A robot arm keeps its gripper level with a parallelogram: the forearm is one long side, and your rod is the other. The gripper should stay within 5° of level in all, and this rod is only one of several sources of play.

Datum: the rod's rear pivot, x toward the wrist. It turns on two M3 screws 80 mm apart, fixed in the neighbours. The neighbours' faces leave 3.4 mm for it. The forearm lies in the same plane, parallel to it. Its half width is 5.7 mm at the elbow and 4.2 mm at the wrist, and the two centre lines come as close as 13.2 mm at the end of travel.

The gripper with its load pulls on the rod with up to 2 N. Used indoors in dry rooms, 200 a year.

Play matters more here than strength. At the closest position the lever is 13.2 mm, so holes of 3.2 mm on 3 mm screws would let the gripper tilt by 0.2 / 13.2, or 0.9°. I drill them 3.1 mm in a jig instead, which halves that to 0.4°.

The rest is a flat link, laser-cut from 3 mm MDF, which leaves 0.2 mm on each side in the 3.4 mm lane.

It tapers from 11.6 mm wide at the rear to 8.4 mm at the wrist. With the forearm's 5.7 mm beside it, about 2 mm stays free at the closest position. At the wrist end 2.65 mm of board remains round the hole. The pull of 2 N there gives 2 / (2 x 2.65 x 3) = 0.13 MPa, so the rod could be much thinner for strength alone.

The model, in CadQuery:

```python
"""Upper rod."""

import math
import cadquery as cq

T = 3  # each batch is gauged, 3 to 3.2; the rod's lane follows it
PIVOT = 3.1  # drilled in a jig, a running fit on an M3 screw wherever play would tilt the wrist
LINK = 80


def polar(start, length, angle):
    return start[0] + length * math.cos(math.radians(angle)), start[1] + length * math.sin(math.radians(angle))


def taper(a, radius_a, b, radius_b):
    """Two circles and the tangents between them."""
    along = math.degrees(math.atan2(b[1] - a[1], b[0] - a[0]))
    side = math.degrees(math.acos((radius_a - radius_b) / math.dist(a, b)))
    near = [polar(a, radius_a, along + turn) for turn in (side, 180, -side)]
    far = [polar(b, radius_b, along + turn) for turn in (-side, 0, side)]
    return (
        cq.Workplane("XY")
        .moveTo(*near[0])
        .threePointArc(near[1], near[2])
        .lineTo(*far[0])
        .threePointArc(far[1], far[2])
        .close()
    )


rod = (
    taper((1.8, 0), 5.8, (LINK, 0), 4.2)
    .extrude(T)
    .cut(cq.Workplane("XY").pushPoints([(0, 0), (LINK, 0)]).circle(PIVOT / 2).extrude(T))
)

result = rod
```
